This deck carries the triode of a 100 kW RF generator and everything that shares its anode voltage: 12 kV DC with RF on top.

All positions are from the tube's axis, x to the right and y to the back, in mm.
- Triode, 22.5 kg: its 160 mm jacket hangs down through the deck. Its 12 mm thick flange, 241 mm in diameter, has three holes for M8 on a 216 mm circle, at 30°, 150° and 270° from x.
- A copper plate, 620 x 270 x 2 mm, lies centred under the flange.
- A choke of 7 kg stands on the plate at x -240, and a 110 mm wide capacitor of 3 kg at x 240. Each has an M10 thread in its foot.
- Four insulating legs, 40 mm thick with M10 threads, stand below at x ±150, y ±170.
- Two hose carriers with M10 threads hang below at (-52, -170) and (52, 170).

The triode is changed from above, where nobody can reach a nut underneath. Build rate: 30 a year.

Everything on top is live, so the deck itself must insulate: a plate of G10 laminate, 640 x 400 x 20 mm. It reaches 10 mm past the copper plate at each end and 65 mm at front and back, which makes room for the legs' bolts outside the copper.

The middle hole is 166 mm, 3 mm clear all round the jacket.

The triode's three M8 threads are cut in the deck itself, as no nut can be held below. An M8 x 30 screw passes 12 mm of flange and 2 mm of copper and keeps 16 mm of thread. This sets the thickness. Bending wouldn't: 221 N in the middle of a 300 mm span gives 16,600 N·mm, and the weakest section, 226 mm wide, sees 1.1 MPa.

Eight 11 mm holes take M10 bolts: four for the legs, two for the hose carriers, and two from below for choke and capacitor.

The outline and the large hole are routed from plate by program, which suits 30 a year.

The model, in CadQuery:

```python
"""Tube deck."""

import cadquery as cq

BOTH = (-1, 1)


def corners(wide, high):
    return [(i * wide / 2, j * high / 2) for i in BOTH for j in BOTH]


CLEAR = {2.5: 2.9, 3: 3.4, 4: 4.5, 5: 5.5, 6: 6.6, 8: 9, 10: 11, 12: 13.5, 16: 17.5}  # ISO 273, medium
TRIODE_CIRCLE = 216
JACKET_D = 160
LEG_GAUGE = (300, 340)
DECK_SIZE, ANODE_SIDE = (640, 400, 20), 240
DECK_BOLTS = corners(*LEG_GAUGE) + [(s * ANODE_SIDE, 0) for s in BOTH]
COMB_X = 52
HOSE_COMBS = [(s * COMB_X, s * LEG_GAUGE[1] / 2) for s in BOTH]
DECK_BOLTS += HOSE_COMBS

result = (
    cq.Workplane("XY")
    .box(*DECK_SIZE, centered=(True, True, False))
    .translate((0, 0, -DECK_SIZE[2]))
    .edges("|Z")
    .fillet(3)
    .faces(">Z")
    .workplane(origin=(0, 0, 0))
    .hole(JACKET_D + 6)
    .polarArray(TRIODE_CIRCLE / 2, 30, 360, 3)
    .hole(8)
    .pushPoints(DECK_BOLTS)
    .hole(CLEAR[10])
)
```
